Suction cups on a glazing frame are moved by hand to suit each pane. Every cup needs a slider on its upright; with four per machine that makes 600 a year.

- Upright: square tube, 35 mm outside, corner radius 5 mm, zinc plated.
- Cup guide: a tube 32 mm in diameter and 80 mm long, joined at right angles to the upright, close beside it.
- Lock: a star knob with M10 thread and a 7 mm dog point that enters holes in the upright. It sits on the side away from the cup guide and needs a nut: a weld nut DIN 929 M10, whose centring collar, 12.5 mm in diameter, enters the slider's wall.

The glass hangs 146 mm in front of the upright's axis. A cup carries 0.86 kN, or 1.72 kN if half the cups let go. The slider must move freely when wet and gritty.

The upright sets the section: square tube of 42 × 42 × 3 mm has a 36 mm opening, which leaves 1 mm over the 35 mm upright. That is enough for zinc and grit if both tubes hold their size, and the knob presses the play to one side. Ordinary welded tube does not hold it: at 0.5 mm off outside and 10% in the wall, the opening shrinks to 41.5 − 6.6 = 34.9 mm and the upright grows to 35.5 mm, and a seam bead inside takes still more. So the tube is ordered with its inner bead removed, and only lengths with an opening of at least 36 mm are used. Welding can draw the walls in and zinc takes a little more, so each finished sleeve must pass a square gauge of 35.8 mm with the upright's corners, and plated uprights may measure at most 35.3 mm. That keeps 0.5 mm, half the nominal play; whether it is enough for wet grit must still be tried on an upright. S355 tube is sawn, drilled in a jig, tumbled to take off the burrs, welded to the cup guide and nut, and plated.

Length decides how well it resists tipping. With half the cups gone, 1.72 kN at 146 mm is 250 N m. Over 70 mm that becomes 3.6 kN at each end, on the flat faces of the upright. A much shorter sleeve would dent them.

The flat sides give the guide tube and the nut a square seat. One 12.5 mm hole (H11), at mid-length in one wall only, takes the weld nut's collar and passes the knob's M10 thread. A hole of 11 mm would do for the thread alone, but for the collar it is 1.5 mm too small, and the nut would stand off the wall.

The part in CadQuery (millimetres):

```python
"""Holder sleeve."""

import cadquery as cq

HOLDER = 42
HOLDER_L = 70


def tube(width, height, wall, radius, length):
    outer = cq.Workplane("XY").box(width, height, length).edges("|Z").fillet(radius)
    inner = (
        cq.Workplane("XY")
        .box(width - 2 * wall, height - 2 * wall, length)
        .edges("|Z")
        .fillet(radius - wall)
    )
    return outer.cut(inner)


def make_holder_sleeve():
    sleeve = tube(HOLDER, HOLDER, 3, 5, HOLDER_L)
    bore = cq.Workplane("XZ", origin=(0, HOLDER / 2, 0)).circle(12.5 / 2).extrude(4)
    return sleeve.cut(bore)  # H11, for the weld nut's collar


result = make_holder_sleeve()
```
